- Two of these hold a transformer's neutral busbar, by way of an insulator each, above a steel frame beam.
- Datum: the beam's flat top, z = 0.
- Insulator: 40 mm in diameter, 50 mm long, axis horizontal at z = 25, with an M10 thread in its end. Its seat must be flat.
- The busbar settles with the coils, so the insulator's axis may end up 4 mm higher or lower.
- On the other side comes a 30 mm washer under the bolt's head.
- Load: 500 N along the busbar in a short circuit, acting 54 mm from the insulator's seat.
- Yearly need: 1,000.

The height must adjust, so the M10 bolt gets an upright slot, 11 mm wide and 19 mm long. That allows 4.5 mm each way, and the 30 mm washer still covers it.

The rest is a plain upright plate: 50 mm wide, to give the 40 mm insulator a full seat, and rounded at the top on the slot's centre. Its straight foot is welded to the beam with a 4 mm fillet, on the bolt head's side only. At its lowest the insulator is just 1 mm above the beam, and a fillet on its side would keep it off its seat; the washer stays 6 mm above. Along the 50 mm foot that one fillet takes the short circuit's push at about 30 MPa. Laser cutting gives outline and slot in one go.

The push acts 54 mm off the plate and twists it with 27 N·m. In 7.94 mm S235 that is about 29 MPa, so the stock thickness is ample.

CAD program (CadQuery, mm):

```python
"""Neutral tab.

Drawn lying flat: y points up, and the origin is the slot's centre, 25 above the beam's top. The insulator seats on the face z = 0.
"""

import cadquery as cq

GAUGE = {0.5: 0.46, 1.5: 1.52, 3: 3.04, 5: 4.76, 8: 7.94, 10: 9.53, 12: 12.7}  # the stock thickness for each metric one
CLAMP_H = 120
UPPER_CLAMP_Z = 1135
TOP_Z = UPPER_CLAMP_Z + CLAMP_H / 2
NEUTRAL_Z = 1220
TAB_W = 50
TAB_T = GAUGE[8]
TAB_SLOT = 8  # the standoffs follow the neutral bar to the height of the pressed coils
CLEARANCE = {4: 4.5, 5: 5.5, 10: 11, 12: 13.5}

tab = (
    cq.Workplane("XY")
    .moveTo(-TAB_W / 2, 0)
    .lineTo(-TAB_W / 2, TOP_Z - NEUTRAL_Z)
    .lineTo(TAB_W / 2, TOP_Z - NEUTRAL_Z)
    .lineTo(TAB_W / 2, 0)
    .threePointArc((0, TAB_W / 2), (-TAB_W / 2, 0))
    .close()
    .extrude(TAB_T)
    .faces(">Z")
    .workplane(origin=(0, 0, 0))
    .slot2D(TAB_SLOT + CLEARANCE[10], CLEARANCE[10], 90)
    .cutThruAll()
)

result = tab
```
